The turning head of a pan-tilt unit, holding the tilt gears. Datum: pan axis at its underside, in mm.

- Pan shaft Ø9.99 from below, to z 12.8; flats front and rear at z 6.5 for M5 screws.
- Fixed housing 0.7 below; its Ø21 bearing flange and shim rise 0.8 into the head. O-ring 36 × 2. Stop dog at radius 14.5, 4 wide, rising 2.1; Ø3 × 8 pin at −65° pushes it.
- Tilt bearings Ø15.875 at z 43.7, x ±21. Legs turn beyond x ±22.65; Ø3 stop pegs right, (y, z) = (−18.5, 44.7), (17, 31.5).
- NEMA 17 motor on y −21.6, x 0, z 20.95; screws from y 21.6. Mesh adjustable ±0.2. Leads leave its face at x 13.9.
- Wheel radius 18.1, x ±2.5; its hub, Ø18, to x −10.7; its vane reaches x 8.3 at radius 9.5. Worm radius 5.7, on the motor's axis.
- Cap at z 57, M2.5 at (±18.3, ±18.8); its switch hangs to x 12.1, z 49, wired down to the gland.
- M12 gland right, y −12.7, z 20.95.
- 6.6 N·m; IP66; 300 yearly.

Everything here is a bore or face that must line up with another, so I mill one block of 6061-T6, 42 × 43.2 × 57 mm.

The gear pocket opens upward and clears the wheel by 0.9 mm at front and rear. Above z 47.5 it widens to x 15 for the switch. Its floor is at z 13.7, only 0.9 mm above the shaft's socket, so that socket is reamed blind with a flat end and the grease stays in. The shaft is pressed 0.02 mm tight over about 11 mm. The moment then presses with about 6 × 6,550 / (10 × 11²) = 32 MPa, which aluminium bears.

Both bearing seats share one axis and are reamed in one pass. The motor's pilot bore is drawn out 0.2 mm up and down, and its screw holes are 3.5 mm, so the motor slides to set the mesh. Its leads get a bay of their own, walled off from the grease, with a duct down from the switch.

The model, in build123d:

```python
"""Tilt housing."""

from collections import namedtuple
from math import cos, radians, sin
from build123d import *

X, Y, Z = Vector(1, 0, 0), Vector(0, 1, 0), Vector(0, 0, 1)
BOTH = (-1, 1)
CORNERS = [(a, b) for a in BOTH for b in BOTH]
QUARTER = 6.35  # 1/4-20 UNC
GLAND_THREAD = 12  # M12 x 1.5
PITCH = {2: 0.4, 2.5: 0.45, 3: 0.5, 4: 0.7, 5: 0.8, QUARTER: 1.27, GLAND_THREAD: 1.5}
TAP_DRILL = {2: 1.6, 2.5: 2.05, 3: 2.5, 4: 3.3, 5: 4.2, QUARTER: 5.1, GLAND_THREAD: 10.5}
CLEARANCE = {2: 2.2, 2.5: 2.9, 3: 3.4, 5: 5.2, QUARTER: 6.7}
CHIP_ROOM = 3  # pitches drilled under a blind thread
LEAD_IN = 0.3  # chamfer at seats and shaft ends
DOWEL_D = 3
DOWEL_L = 8
DOWEL_SEAT = 2.98
REAM_STOCK, REAM_ROOM = 0.2, 0.6  # the drill under a blind reamed hole is so much smaller and deeper
Bearing = namedtuple("Bearing", "bore inner_d d width flange_d flange_t")
AXIS_BEARING = Bearing(6.35, 8.9, 15.875, 4.98, 17.53, 1.07)  # FR4ZZ, at both sides of the tilt shaft and the pan shaft's foot
NECK_BEARING = Bearing(10, 12.9, 19, 5, 21, 1)  # F6800ZZ, under the head
SHAFT_PLAY, SEAT_PRESS, SOCKET_PRESS = 0.01, 0.01, 0.02  # shafts in rings and hubs, rings in seats, the pan shaft in the head
PAN_NECK_D = NECK_BEARING.bore - SHAFT_PLAY
BEARING_SEAT = AXIS_BEARING.d - SEAT_PRESS
SOCKET_D = PAN_NECK_D - SOCKET_PRESS
NECK_RECESS_D = 22
SHIM_T = 0.5
HEAD_SEAL, HEAD_SEAL_ROOM, HEAD_SEAL_W = (36, 2), 1.8, 2.3  # in a groove under the head, outside the pan stop
HEAD_SEAL_R = sum(HEAD_SEAL) / 2
CENTRES = 22.75
HUB_END = -10.7
HUB_PLAY = 0.2
SUMP = 7.25
MOTOR_BOLTS = 31
PILOT_BORE, TAKE_UP, PORT_DEPTH, MOTOR_HOLE = 22.02, 0.2, 6, 3.5
MOTOR_GROOVE = (-18.9, 18.9, -18.9, 18.9, 3.4)
MOTOR_GROOVE_W = 2.2
MOTOR_GROOVE_DEPTH = 0.8
LEAD_PORT = (13.9, -7.15)
BAY, BAY_DEPTH, BAY_EXIT_Y = (11.8, 16, -12.6, 12.6, 2), 17, -12.7
BASE_REAR = 21.6
BOX_H = 33.4
COVER_THREAD = 7  # depth of the M2.5 threads under covers and flanges
LID_T = 3.2
PAN_Z = BOX_H + LID_T
HALF_DEPTH = BASE_REAR
PAN_H = 46
POCKET_Y = 19
POCKET_R = 6.5
SCREW_Y = 18.8  # cover and cap screws
STOP_R = 14.5
STOP_ANGLE = 115
STOP_SLOT_W = 4.2
STOP_DEPTH = 2.4
HOUSING_GAP, TILT_AXIS_Z, TILT_W, TILT_H = 0.7, 127, 42, 57
TILT_Z = PAN_Z + PAN_H + HOUSING_GAP
NECK_RECESS_DEPTH, HEAD_SEAL_DEPTH = NECK_BEARING.flange_t + SHIM_T - HOUSING_GAP, HEAD_SEAL_ROOM - HOUSING_GAP
AXIS_H = TILT_AXIS_Z - TILT_Z
TILT_WORM_Z = AXIS_H - CENTRES
TILT_FACE = Plane((0, -HALF_DEPTH, TILT_WORM_Z), x_dir=X, z_dir=-Y)
TILT_LEFT = HUB_END - HUB_PLAY
TILT_RIGHT = 9
TILT_FLOOR = TILT_WORM_Z - SUMP
SOCKET_DEPTH = 12.2
LEDGE_X, LEDGE_Z = 15, 47.5  # room for the limit switch; it lies to one side, so the cap's spigot enters one way only
DUCT, DUCT_D, DUCT_END, LOBE, LOBE_DEPTH = (11, -16.6), 4.5, 31.5, (9.1, BAY[1], 8.4, *BAY[3:]), 6.6  # the switch's lead, from the bay
LOCK_D = 5
LOCK_Z = 6.5
LOCK_RELIEF = 7
STOP_DOWEL = (-STOP_R * cos(radians(STOP_ANGLE)), -STOP_R * sin(radians(STOP_ANGLE)), STOP_DEPTH)
TILT_GLAND = (TILT_W / 2, BAY_EXIT_Y, TILT_WORM_Z)
CAP_SCREWS = [(a * 18.3, b * SCREW_Y) for a, b in CORNERS]
NOTCH_R = 3.2
LEG_W = 25.4
PEG_DEPTH = 5
FRONT_PEG = (-18.5, 1)
REAR_PEG_Y, REAR_STOP = 17, 83  # 1.5 d inside the rear face, and the angle at which the leg meets it
REAR_PEG = (REAR_PEG_Y, (REAR_PEG_Y * cos(radians(REAR_STOP)) - (LEG_W + DOWEL_D) / 2) / sin(radians(REAR_STOP)))
PEGS = [(TILT_W / 2, y, AXIS_H + z) for y, z in (FRONT_PEG, REAR_PEG)]


def frame(u0, u1, v0, v1, r=0, grow=0):
    """A rectangle with round corners, grown on all sides."""
    r = r + grow if r else 0
    return [(u0 - grow, v0 - grow, r), (u1 + grow, v0 - grow, r), (u1 + grow, v1 + grow, r), (u0 - grow, v1 + grow, r)]


TILT_PLAN = (-TILT_W / 2, TILT_W / 2, -HALF_DEPTH, HALF_DEPTH)
TILT_POCKET = (TILT_LEFT, TILT_RIGHT, -POCKET_Y, POCKET_Y, POCKET_R)
TILT_MOUTH = (TILT_LEFT, LEDGE_X, -POCKET_Y, POCKET_Y, NOTCH_R)


def level(points, z):
    return [(p[0], p[1], z) for p in points]


def motor_holes(face, y):
    return [(face.origin.X + a * MOTOR_BOLTS / 2, y, face.origin.Z + b * MOTOR_BOLTS / 2) for a, b in CORNERS]


def pilot_ends(face):
    return [tuple(face.from_local_coords((0, v))) for v in (-TAKE_UP, TAKE_UP)]


def on_face(face, corners):
    """An outline on a motor's face, in its housing's XZ."""
    return [(p.X, p.Z, r) for u, v, r in corners for p in [face.from_local_coords((u, v))]]


def ream_drill(d):
    return round(20 * (d - REAM_STOCK)) / 20


def outline(corners, *inner):
    """A sketch of one outline, less any inner ones."""
    with BuildSketch() as sketch:
        Polygon(*[c[:2] for c in corners], align=None)
        for u, v, *r in corners:
            if any(r):
                fillet(sketch.vertices().sort_by_distance((u, v))[0], r[0])
        for hole in inner:
            add(outline(hole), mode=Mode.SUBTRACT)
    return sketch.sketch


def pad(sketch, start, end, axis="Z", mode=Mode.ADD):
    """Extrudes a sketch between two coordinates of an axis; it lies in XY, XZ or YZ."""
    plane, way = {"X": (Plane.YZ, X), "Y": (Plane.XZ, Y), "Z": (Plane.XY, Z)}[axis]
    extrude(Pos(way * min(start, end)) * (plane * sketch), abs(end - start), dir=way, mode=mode)


def pocket(sketch, start, end, axis="Z"):
    pad(sketch, start, end, axis, Mode.SUBTRACT)


def turned(profile):
    """A solid of revolution about Z from (radius, z) points."""
    with BuildPart() as solid:
        revolve(Plane.XZ * outline(profile), Axis.Z)
    return solid.part


def bores(points, way, profile):
    """Cuts a round hole of (radius, depth) steps into the face at each point."""
    cutter = turned([(0, 0), *profile])
    with Locations(*[Plane(p, z_dir=way) for p in points]):
        add(cutter, mode=Mode.SUBTRACT)


def holes(points, way, d, depth, lead_in=0, point=False):
    mouth = [(d / 2 + lead_in, 0), (d / 2, lead_in)] if lead_in else [(d / 2, 0)]
    bores(points, way, [*mouth, (d / 2, depth), (0, depth + 0.3 * d * point)])


def tapped(points, way, d, depth):
    core, bottom = TAP_DRILL[d], depth + CHIP_ROOM * PITCH[d]
    bores(points, way, [(d / 2, 0), (d / 2, depth), (core / 2, depth), (core / 2, bottom), (0, bottom + 0.3 * core)])


def reamed(points, way, d, depth, point=True):
    core, bottom = ream_drill(d), depth + REAM_ROOM
    bores(points, way, [(d / 2 + LEAD_IN, 0), (d / 2, LEAD_IN), (d / 2, depth), (core / 2, depth), (core / 2, bottom), (0, bottom + 0.3 * core * point)])


def ring_groove(radius, width, depth):
    add(turned(frame(radius - width / 2, radius + width / 2, 0, depth)), mode=Mode.SUBTRACT)


def motor_face(face):
    """NEMA 17 pilot, which the worm passes, the bay for the leads, the gasket's groove, and the screw holes from the rear."""
    holes(pilot_ends(face), Y, PILOT_BORE, PORT_DEPTH, LEAD_IN)
    pocket(outline(on_face(face, frame(*BAY))), -HALF_DEPTH, BAY_DEPTH - HALF_DEPTH, "Y")
    pocket(outline(*[on_face(face, frame(*MOTOR_GROOVE, -a * MOTOR_GROOVE_W / 2)) for a in BOTH]), -HALF_DEPTH, MOTOR_GROOVE_DEPTH - HALF_DEPTH, "Y")
    holes(motor_holes(face, -HALF_DEPTH), Y, MOTOR_HOLE, 2 * HALF_DEPTH)


with BuildPart() as housing:
    pad(outline(frame(*TILT_PLAN)), 0, TILT_H)
    pocket(outline(frame(*TILT_POCKET)), TILT_FLOOR, TILT_H)
    pocket(outline(frame(*TILT_MOUTH)), LEDGE_Z, TILT_H)
    tapped(level(CAP_SCREWS, TILT_H), -Z, 2.5, COVER_THREAD)
    for a in BOTH:
        holes([(a * TILT_W / 2, 0, AXIS_H)], X * -a, BEARING_SEAT, TILT_W / 2, LEAD_IN)
        holes([(0, a * HALF_DEPTH, LOCK_Z)], Y * -a, CLEARANCE[LOCK_D], LOCK_RELIEF, point=True)
    holes([(0, HALF_DEPTH, LOCK_Z)], -Y, LOCK_D, 2 * HALF_DEPTH)
    holes([(0, 0, 0)], Z, NECK_RECESS_D, NECK_RECESS_DEPTH)
    reamed([(0, 0, NECK_RECESS_DEPTH)], Z, SOCKET_D, SOCKET_DEPTH - NECK_RECESS_DEPTH, point=False)
    ring_groove(STOP_R, STOP_SLOT_W, STOP_DEPTH)
    ring_groove(HEAD_SEAL_R, HEAD_SEAL_W, HEAD_SEAL_DEPTH)
    reamed([STOP_DOWEL], Z, DOWEL_SEAT, DOWEL_L - STOP_DEPTH)
    reamed(PEGS, -X, DOWEL_SEAT, PEG_DEPTH)
    motor_face(TILT_FACE)
    holes([TILT_GLAND], -X, GLAND_THREAD, TILT_W / 2 - LEAD_PORT[0])
    pocket(outline(on_face(TILT_FACE, frame(*LOBE))), -HALF_DEPTH, LOBE_DEPTH - HALF_DEPTH, "Y")
    holes(level([DUCT], LEDGE_Z), -Z, DUCT_D, LEDGE_Z - DUCT_END, point=True)

result = housing.part
```
